The two side walls of an incubator chamber carry its shelves; 4,000 walls a year. The air inside is nearly saturated, at up to 45 °C, and everything is wiped with 70 % ethanol. Loose racks are ruled out.

Each wall closes an opening 585 mm high, between the upturned floor and the downturned roof, both 0.8 mm sheet. It runs 492 mm from the chamber's front edge to the back. At its edges the inner face lies 245 mm from the chamber's middle. The front 8 mm are gripped by a seal.

Shelves are 470 mm wide and 450 mm deep with 12 mm upturned side edges. They slide in from the front and stand 30 mm behind it. Provide ten levels, 51 mm apart, the lowest 98 mm above the chamber floor, which is 40 mm below the wall's lower edge. A shelf carries 70 N, half on each wall, and mustn't tip while it is partly drawn. A flat foil heater, 420 x 530 mm, goes on the outside.

Shelf supports pressed into the wall leave no racks to remove and no crevices to wipe. At 4,000 a year a press tool is justified. The sheet is 0.8 mm stainless 304, as on the floor and roof it is welded to.

The supports reach 17 mm inward to hold a 470 mm shelf. I split that depth: a broad panel steps in 7 mm, and ribs rise 10 mm from it, which stretches the sheet less than one deep rib would. The shelf has 3 mm of play a side, and a rib overlaps it by 7 mm, or 4 mm when it is pushed fully aside. The step also leaves a pocket outside for the heater.

Each rib's upper flank slopes 10°, so it leaves the tool and sheds drops. Two dimples above every level let a centred shelf's edge lift less than 2 mm, which stops it tipping until it is about 310 mm out.

The pattern is symmetrical front to back, so one pressing fits both sides. Flat margins remain for the welds and the seal.

CAD program (CadQuery, mm):

```python
"""Chamber wall, lying on its outer face: the origin is at its middle, x runs along its depth, y up and z into the chamber.
FLOOR and LEDGE are heights above the ground under the incubator; the lowest level is LEDGE - FLOOR above the chamber floor."""

from math import cos, radians, tan
import cadquery as cq

THIN = 0.8
ROOM_H = 665
ROOM_BACK = 517
FLOOR = 165
MID = FLOOR + ROOM_H / 2
BACK_DEPTH = 25
ROOF_LEG = 40
ROOT_GAP = 0.15
WALL_LENGTH = ROOM_BACK - BACK_DEPTH
LEDGE, LEDGE_PITCH, LEDGES, RIB_R, DIMPLE_PITCH = 263, 51, 10, 3, 150
RIB, DIMPLE = (400, -38, 0.1, 10, (60, 65, 10)), (93, -39, -9, 7.5, (75, 35, 55))


def fillet_foot(body, level, radius):
    """Round the foot of everything that stands on the flat at this level."""
    land = body.faces("|Z").filter(lambda face: abs(face.Center().z - level) < 0.01).val()
    return body.newObject([edge for wire in land.innerWires() for edge in wire.Edges()]).fillet(radius)


def form(t, lift, bosses):
    """The solid under a pressed sheet's lower face (lift 0) or upper face (lift t).
    A boss is width, length, corner, height, slope, bend radius and places; each stands on the one before."""
    tool = cq.Workplane(origin=(0, 0, lift - 30)).box(900, 900, 30, centered=(True, True, False))
    level = lift
    for width, length, corner, height, slope, radius, places in bosses:
        grow = lift * tan(radians(45 - slope / 2))
        outline = cq.Sketch().rect(width + 2 * grow, length + 2 * grow).vertices().fillet(corner + grow)
        boss = (
            cq.Workplane(origin=(0, 0, level))
            .pushPoints(places)
            .placeSketch(outline)
            .extrude(height, taper=slope)
        )
        tool = tool.union(boss).faces(">Z").edges().fillet(radius + lift)
        tool = fillet_foot(tool, level, radius + t - lift)
        level += height
    return tool


WALL_FORM = [(450, 576, 25, 7, 45, 4, [(0, 0)])]


def ridge(lift, length, low, high, height, slopes):
    """A rounded ridge with sloping flanks, grown by lift."""
    (x0, low0, high0), (x1, low1, high1) = [
        [
            side + lift / cos(radians(slope)) - z * tan(radians(slope))
            for side, slope in zip((length / 2, -low, high), slopes)
        ]
        for z in (-1, height + lift)
    ]
    return (
        cq.Workplane()
        .wedge(
            2 * x0, height + lift + 1, low0 + high0,
            x0 - x1, high0 - high1, x0 + x1, high0 + low1,
            centered=False,
        )
        .rotate((0, 0, 0), (1, 0, 0), 90)
        .translate((-x0, high0, -1))
        .edges("not #Z").fillet(2 * RIB_R + lift)
        .faces(">Z").edges().fillet(RIB_R + lift)
    )


def support(t, lift, rib, dimples):
    """A rib carries the shelf above it; its two dimples hold down the shelf below."""
    cell = cq.Workplane(origin=(0, DIMPLE[1] - 4.5, lift - 3)).box(
        RIB[0] + 12, LEDGE_PITCH - 2 if rib else -DIMPLE[1], 3, centered=(True, False, False)
    )
    if rib:
        cell = cell.union(ridge(lift, *RIB))
    if dimples:
        pair = (
            cq.Workplane()
            .pushPoints([(-DIMPLE_PITCH / 2, 0), (DIMPLE_PITCH / 2, 0)])
            .eachpoint(ridge(lift, *DIMPLE).val())
        )
        cell = cell.union(pair)
    return fillet_foot(cell, lift, RIB_R + t - lift)


def wall_form(t, lift, bosses):
    tool = form(t, lift, bosses)
    cells = [
        support(t, lift, True, False),
        *[support(t, lift, True, True)] * (LEDGES - 1),
        support(t, lift, False, True),
    ]
    for k, cell in enumerate(cells):
        tool = tool.union(cell.translate((0, LEDGE - MID + k * LEDGE_PITCH, bosses[0][3])))
    return tool


t = THIN
bosses = WALL_FORM
width = WALL_LENGTH - 2 * ROOT_GAP
length = ROOM_H - 2 * ROOF_LEG

result = (
    cq.Workplane()
    .box(width, length, 100, centered=(True, True, False))
    .intersect(wall_form(t, t, bosses))
    .cut(wall_form(t, 0, bosses))
)
```
